- Closes one end of a small air tube and takes its inlet fitting.
- Tube: plastic, 18 mm outside diameter, sawn square.
- Fitting: an elbow with a G1/8 thread 6 mm long and a 13 mm hexagon that seats on the cap's face. It is tightened by spanner, and may be changed.
- Air at 2 bar, dry, at room temperature.
- On half of them, a 2.5 mm cable tie passes round the outside, 9 mm from the inlet's face, and holds the cap against a support.
- Yearly need: 80.

A spanner-tightened G1/8 thread that may be undone again is better in metal than in plastic, so I turn the cap from 6061-T6 bar. Facing, bore, thread and parting off all fit in one set-up.

The cap is 21 mm across and 20 mm long, divided in half. One half is a socket 10 mm deep and 18.2 mm wide, with a lead-in, for the tube and its glue. At 2 bar the air pushes the tube out with 0.2 × 254 = 51 N. Spread over 565 mm² of joint, that is 0.09 N/mm². The other 10 mm is thread, more than the fitting's 6 mm.

A 2 mm chamfer at the inlet end leaves a 17 mm face, which still carries the whole hexagon. The outside stays plain, so a tie can sit anywhere along it.

CAD program (CadQuery, mm):

```python
"""Port cap."""

import cadquery as cq

LEAD_IN = 0.4
GLUE_GAP = 0.2
PIPE_D = 18
CAP_D = 21
CAP_SOCKET = 10
PORT_CAP_L = 20
CAP_CHAMFER = 2
ELBOW_D = 9.73
SOCKET_D = PIPE_D + GLUE_GAP


def turned(*profile):
    """A piece of revolution about z, from its outline of (diameter, z)."""
    return (
        cq.Workplane("XZ")
        .polyline([(d / 2, z) for d, z in profile])
        .close()
        .revolve(360, (0, 0), (0, 1))
    )


def socket(length):
    """The cut for the pipe in a cap of that length, with its lead-in."""
    return turned(
        (0, length - CAP_SOCKET),
        (SOCKET_D, length - CAP_SOCKET),
        (SOCKET_D, length - LEAD_IN),
        (SOCKET_D + 2 * LEAD_IN, length),
        (0, length),
    )


result = (
    cq.Workplane("XY")
    .circle(CAP_D / 2)
    .extrude(PORT_CAP_L)
    .faces("<Z")
    .chamfer(CAP_CHAMFER)
    .cut(socket(PORT_CAP_L))
    .faces("<Z")
    .workplane(origin=(0, 0, 0))
    .hole(ELBOW_D)  # G1/8
)
```
